This part joins the left upright of a display frame to a robot's cast chassis. Coordinates: x to the left from the robot's centre plane, y rearward from the middle of the base, z up from the chassis pad.

The pad spans x 183 to 247 and y −44 to 85. It has M6 threads at (190, −8), (190, 60), (226, −34) and (205, 72).

The upright is a hollow section, 98 mm fore and aft and 26 mm wide, with its outer face at x 247.5. It leans back 6°. The middle of its end lies at y 26, z 25. Two M8 threads run up into it at x 234.5, 33 mm either side of its middle. Up to three leads enter its hollow middle from the robot's inside, near y 20.

A push on the frame's top gives 154 N m fore and aft at this joint. 3,000 a year.

The joint is a hollow box with a sloping lid on a flange, which suits die casting in A380 at this volume.

The lid leans with the upright and is 6 mm thick. Two 9 mm holes take M8 screws from inside the open-bottomed box, so the foot goes onto the upright first and onto the chassis second. The screws are 66 mm apart and see 154/0.066, about 2.3 kN.

The box has 3.5 mm walls and 2° of draft. Its flange is 5 mm thick and spreads inboard and forward to the four M6 places, because the box fills the outer side of the pad. Three gussets stiffen the flange against the inner wall.

Between them a doorway, 24 mm wide at the foot, lets the leads in. They rise through a 16 mm hole in the lid. The lid's holes are drilled in a jig, since they lean 6° from the die's opening direction.

The model, in build123d:

```python
"""Left foot. Here z is measured from the floor, and the chassis pad lies at z 161; x and y are the brief's."""

import math
from collections import namedtuple
from functools import cache
from build123d import *

SIDES = (1, -1)
LEAN, ARCH_Y, ARCH_Z = 6, 27, 196
ARCH = Location((0, ARCH_Y, ARCH_Z), (-LEAN, 0, 0))
ARCH_X = 247.5
UPRIGHT_FOOT = -10
PORT_IN, PORT_APART = 13, 66
FOOT_BOLTS = [(190, -8), (190, 60), (226, -34), (205, 72)]
FOOT_FLANGE, FOOT_PLATE, FOOT_CABLE_Y, FOOT_HOLE, FOOT_HOLE_IN = 5, 6, 20, 16, 14
CAST = 3.5
PEDESTAL_TOP = 161
DOWN = (0, 0, -1)
CLEAR = {3: 3.4, 4: 4.5, 5: 5.5, 6: 6.6, 8: 9}
Drilled = namedtuple("Drilled", "at along d depth tap tap_depth ream countersink", defaults=(0, 0, 0, 0))


def tan(degrees):
    return math.tan(math.radians(degrees))


def sin(degrees):
    return math.sin(math.radians(degrees))


def aimed(at, way):
    """The place whose z axis points that way."""
    return Plane(at, z_dir=way).location


def point(place, *at):
    return tuple((place * Location(at)).position)


def heading(place, *way):
    return tuple(Vector(point(place, *way)) - place.position)


def turns(points):
    """Each corner of a polygon: its place, its radius, the ways back and on, and half its angle."""
    for before, corner, after in zip(points[-1:] + points[:-1], points, points[1:] + points[:1]):
        at = Vector(*corner[:2])
        back, on = (Vector(*before[:2]) - at).normalized(), (Vector(*after[:2]) - at).normalized()
        yield at, corner[2] if len(corner) > 2 else 0, back, on, back.get_angle(on) / 2


def outline(points):
    """A polygon whose corners (u, v, radius) are rounded."""
    ends = [(at + back * (r / tan(half)), r and at + (back + on).normalized() * (r / sin(half) - r), at + on * (r / tan(half))) for at, r, back, on, half in turns(points)]
    edges = []
    for (start, middle, end), (following, _, _) in zip(ends, ends[1:] + ends[:1]):
        if isinstance(middle, Vector):
            edges.append(Edge.make_three_point_arc(start, middle, end))
        if (following - end).length > 1e-6:
            edges.append(Edge.make_line(end, following))
    return Face(Wire(edges))


def shrunk(points, by):
    """An anticlockwise polygon drawn in all round; its arcs keep their centres."""
    drawn = []
    for at, r, back, on, half in turns(points):
        convex = 1 if on.cross(back).Z > 0 else -1
        moved = at + (back + on).normalized() * (convex * by / sin(half))
        drawn.append((moved.X, moved.Y, r and max(r - convex * by, 0.3)))
    return drawn


def oblong(x0, x1, y0, y1, radius=0):
    return [(x0, y0, radius), (x1, y0, radius), (x1, y1, radius), (x0, y1, radius)]


def between(*sections):
    """A straight-sided solid through (face, z) sections."""
    return Solid.make_loft([(Pos(0, 0, z) * face).outer_wire() for face, z in sections], ruled=True)


def prism(points, z0, z1, draft=0.0):
    """An outline at z0, raised to z1 and narrowing by the draft."""
    if not draft:
        return Solid.extrude(Pos(0, 0, z0) * outline(points), (0, 0, z1 - z0))
    return between((outline(points), z0), (outline(shrunk(points, abs(z1 - z0) * tan(draft))), z1))


def peg(x, y, z0, z1, d, draft=0.0):
    """A round post or hole of diameter d at z0 that narrows toward z1."""
    plane, high = Plane((x, y, z0), x_dir=(1, 0, 0), z_dir=(0, 0, z1 - z0)), abs(z1 - z0)
    return Solid.make_cone(d / 2, d / 2 - high * tan(draft), high, plane) if draft else Solid.make_cylinder(d / 2, high, plane)


def block(x0, x1, y0, y1, z0, z1):
    return Solid.make_box(abs(x1 - x0), abs(y1 - y0), abs(z1 - z0), Plane((min(x0, x1), min(y0, y1), min(z0, z1))))


def across(points, x0=-400, x1=400):
    """A side view (y, z), drawn through from x0 to x1."""
    return Solid.extrude(Plane.YZ.offset(x0) * outline(points), (x1 - x0, 0, 0))


def turned(points):
    """A half section (r, z), revolved about z."""
    return Solid.revolve(Plane.XZ * outline(points), 360, Axis.Z)


def drilled(holes):
    """The metal that these holes take away."""
    solids = []
    for hole in holes:
        r, tip = (hole.ream or hole.d) / 2, hole.d / 2 / tan(59)
        mouth = [(hole.tap / 2, -0.2), (hole.tap / 2, hole.tap_depth), (r, hole.tap_depth)] if hole.tap else [(r, -0.2)]
        if hole.countersink:
            mouth = [(hole.countersink / 2 + 0.2, -0.2), (r, hole.countersink / 2 - r)]
        solids.append(aimed(hole.at, hole.along) * turned([(0, -0.2), *mouth, (r, hole.depth - tip), (0, hole.depth)]))
    return solids


def foot_body(wall=0, plate=0):
    above = ARCH * block(150, 300, -100, 100, UPRIGHT_FOOT - plate, 100)
    return prism(shrunk(oblong(212, ARCH_X - 0.5, ARCH_Y - 53, ARCH_Y + 53, 9), wall), PEDESTAL_TOP - bool(wall), 205, 2) - above


def foot_holes(side):
    ports = [Drilled(point(ARCH, side * (ARCH_X - PORT_IN), way * PORT_APART / 2, UPRIGHT_FOOT), heading(ARCH, *DOWN), CLEAR[8], FOOT_PLATE + 4) for way in SIDES]
    return ports + [Drilled(point(ARCH, side * (ARCH_X - FOOT_HOLE_IN), 0, UPRIGHT_FOOT), heading(ARCH, *DOWN), FOOT_HOLE, FOOT_PLATE + 6.5)]


def foot_doorway():
    return across([(FOOT_CABLE_Y - 12, PEDESTAL_TOP - 1), (FOOT_CABLE_Y + 12, PEDESTAL_TOP - 1), (FOOT_CABLE_Y + 10, 174, 4), (FOOT_CABLE_Y - 10, 174, 4)], 175, 220)


@cache
def foot_casting():
    top = PEDESTAL_TOP + FOOT_FLANGE
    with BuildPart() as foot:
        add(foot_body())
        add(prism([(183, -16, 6), (214, -42, 10), (244, -42, 8), (244, 84, 5), (196, 84, 8), (183, 70, 6)], PEDESTAL_TOP, top, 3))
        for y in (2, 38, 49):
            add(between((outline(oblong(192, 215, y - 1.8, y + 1.8)), top - 1), (outline(oblong(212, 215, y - 1.2, y + 1.2)), 179)))
        add([foot_body(CAST, FOOT_PLATE), foot_doorway()], mode=Mode.SUBTRACT)
        add([peg(x, y, PEDESTAL_TOP - 1, top + 1, CLEAR[6] + 0.9, 3) for x, y in FOOT_BOLTS], mode=Mode.SUBTRACT)
    return foot.part.solid()


with BuildPart() as foot:
    add(foot_casting())
    add(drilled(foot_holes(1)), mode=Mode.SUBTRACT)

result = foot.part
```
